- Makes the ring and little finger of a prosthetic hand follow the middle finger. It must give way to a knock and return.
- Datum: the middle finger's pivot, at the upper face of its 4 mm blade. Points are (ahead, down, up from the blade), in mm.
- Fixed to the blade round an M3 stud 10.2 mm behind the pivot. A clamped boss, 7.5 mm across, surrounds the stud. It belongs to a keeper, whose groove, 2.7 mm wide and 2.55 mm deep, shuts the wire in on the blade as far as 7 mm ahead of the stud.
- The pivot's spindle, 8 mm across, stands up through the same area and must stay clear.
- Ring finger's soft joints: (22, 1, 18), (40, 5, 17), (52, 25, 17), (50, 40, 16).
- Little finger's: (21, −3, 36), (37, 2, 35), (45, 20, 35), (41, 33, 34).
- The ways in both fingers narrow to 2.8 mm at the pads.
- Load: 30 N on either pad, from any side, without a lasting bend.
- 300 a year.

Two fingers that only follow don't need joints of their own. One bent wire can carry both and is its own spring.

It starts at the ring finger's pad, runs down through the joints to the blade, turns round the boss in a U, and climbs to the little finger's pad. The U's legs pass on both sides of the spindle with 0.15 mm to spare. Shut in the keeper's groove, they hold the bow against turning, so the stud needn't clamp the wire.

The pads are up to 67 mm from the place where the wire leaves the keeper. A 30 N knock therefore bends 2.5 mm wire to about 30 × 67 / 1.53 ≈ 1,310 MPa. Hard-drawn 301 springs back from that. Wire of 2 mm would see about 2,560 MPa and stay bent. The 2.5 mm wire also still slips into the 2.8 mm ends of the fingers.

All bends have a 5 mm radius at the wire's middle, which also fits the 7.5 mm boss.

CAD program (OpenSCAD, mm):

```openscad
// Finger bow. Ring and little finger open with the others, give way to a knock and spring back.
//
// It is drawn in the hand's frame: the brief's datum lies at (-80, 19, -8.5), ahead is -x, down is -y and up from the blade is +z.
// The finger spacer is the piece that carries the M3 stud.

$fn = 96;

// height at the root, height at the tip, joints from root to tip
RING = [9.5, 7.5, [[-102, 18], [-120, 14], [-132, -6], [-130, -21]]];
LITTLE = [27.5, 25.5, [[-101, 22], [-117, 17], [-125, -1], [-121, -14]]];
END_PLAY = 0.15;
THUMB_PIVOT = [-57, -8];
FINGER_PIVOT = [-80, 19];
SPINDLE_D = 8;
COUPLING_LINK = 30;
THUMB_ARM = 12;
THUMB_ARM_ANGLE = 195;
FINGER_TAIL = 9.7;
SPACER_ECCENTRIC = 0.5;
BLADE_T = 4;
MIDDLE_Z = -10.5;
BOW_WIRE = 2.5;
BOW_BEND = 5;
BOW_FOOT = 17;  // its foot reaches so far from the finger spacer, past both sides of the spindle
RING_KNEE_X = -89;
LITTLE_KNEE_X = -91;

// A finger's joints.
function spots(finger) = [
    for (k = [0 : 3])
        [finger[2][k].x, finger[2][k].y, finger[0] + (finger[1] - finger[0]) * k / 3]
];

function polar(centre, radius, angle) = centre + radius * [cos(angle), sin(angle)];

function bearing(a, b) = atan2(b.y - a.y, b.x - a.x);

// Where an arm about a and a link from b are pinned together.
function meet(a, arm, b, link, side) =
    let (apart = norm(b - a))
    polar(a, arm, bearing(a, b) + side * acos((arm * arm + apart * apart - link * link) / (2 * arm * apart)));

ARM_PIN = polar(THUMB_PIVOT, THUMB_ARM, THUMB_ARM_ANGLE);
SPACER_AT = meet(FINGER_PIVOT, FINGER_TAIL, ARM_PIN, COUPLING_LINK, 1);
SPACER_HEADING = bearing(FINGER_PIVOT, SPACER_AT);
STUD_AT = polar(SPACER_AT, SPACER_ECCENTRIC, SPACER_HEADING);  // the spacer's own axis; SPACER_AT is its journal's
KEEPER_Z = MIDDLE_Z + BLADE_T / 2;
BOW_Z = KEEPER_Z + BOW_WIRE / 2;
STUD_REACH = FINGER_TAIL + SPACER_ECCENTRIC;  // from the finger spindle
SPINDLE_ROOM = SPINDLE_D / 2 + END_PLAY;

function unit(v) = v / norm(v);

function reversed(list) = [for (i = [len(list) - 1 : -1 : 0]) list[i]];

// Points and directions along the bend at corner b, on the way from a to c.
function bend(a, b, c, radius) =
    let (
        u = unit(b - a),
        v = unit(c - b),
        turn = acos(u * v),
        inward = unit(v - u * (u * v)),
        centre = b - u * radius * tan(turn / 2) + inward * radius,
        steps = max(2, ceil(turn * $fn / 360))
    )
    [
        for (i = [0 : steps])
            let (t = turn * i / steps)
            [centre + radius * (u * sin(t) - inward * cos(t)), u * cos(t) + inward * sin(t)]
    ];

// Points and directions along a polyline with rounded corners.
function rounded_path(points, radius) =
    let (last = len(points) - 1)
    [
        [points[0], unit(points[1] - points[0])],
        for (i = [1 : last - 1])
            each bend(points[i - 1], points[i], points[i + 1], radius),
        [points[last], unit(points[last] - points[last - 1])]
    ];

// Turns s, square to direction a, with the path until it is square to direction b.
function carry(s, a, b) = s - (a + b) * (s * b) / (1 + a * b);

// One vector square to the path at each station, free of twist.
function normals(path, s, i = 0) =
    i == len(path) - 1
        ? [s]
        : concat([s], normals(path, carry(s, path[i][1], path[i + 1][1]), i + 1));

module bent_rod(path, d) {
    n = $fn;
    last = len(path) - 1;
    across = normals(path, unit(cross(path[0][1], [0, 0, 1])));

    skin = [
        for (i = [0 : last])
            let (x = across[i], y = cross(path[i][1], x))
            for (k = [0 : n - 1])
                path[i][0] + d / 2 * (x * cos(360 * k / n) + y * sin(360 * k / n))
    ];
    sides = [
        for (i = [0 : last - 1], k = [0 : n - 1])
            let (a = i * n + k, b = i * n + (k + 1) % n)
            each [[b, a, a + n], [b, a + n, b + n]]
    ];
    ends = [
        [for (k = [0 : n - 1]) k],
        [for (k = [n - 1 : -1 : 0]) last * n + k]
    ];

    polyhedron(points = skin, faces = concat(sides, ends), convexity = 10);
}

// From the ring finger's pad down to the middle finger's blade, round the keeper's boss, and up to the little finger's pad.
function bow_points() =
    let (
        heading = bearing(STUD_AT, FINGER_PIVOT),
        spread = asin((SPINDLE_ROOM + BOW_WIRE / 2 - BOW_BEND) / STUD_REACH),
        apex = polar(STUD_AT, -BOW_BEND / sin(spread), heading),
        reach = BOW_BEND / tan(spread) + BOW_FOOT,
        ring_foot = polar(apex, reach, heading + spread),
        little_foot = polar(apex, reach, heading - spread),
        ring = spots(RING),
        little = spots(LITTLE)
    )
    concat(
        reversed(ring),
        [
            [RING_KNEE_X, ring[0].y, ring[0].z],
            [ring_foot.x, ring_foot.y, BOW_Z],
            [apex.x, apex.y, BOW_Z],
            [little_foot.x, little_foot.y, BOW_Z],
            [LITTLE_KNEE_X, little[0].y, little[0].z]
        ],
        little
    );

bent_rod(rounded_path(bow_points(), BOW_BEND), BOW_WIRE);
```
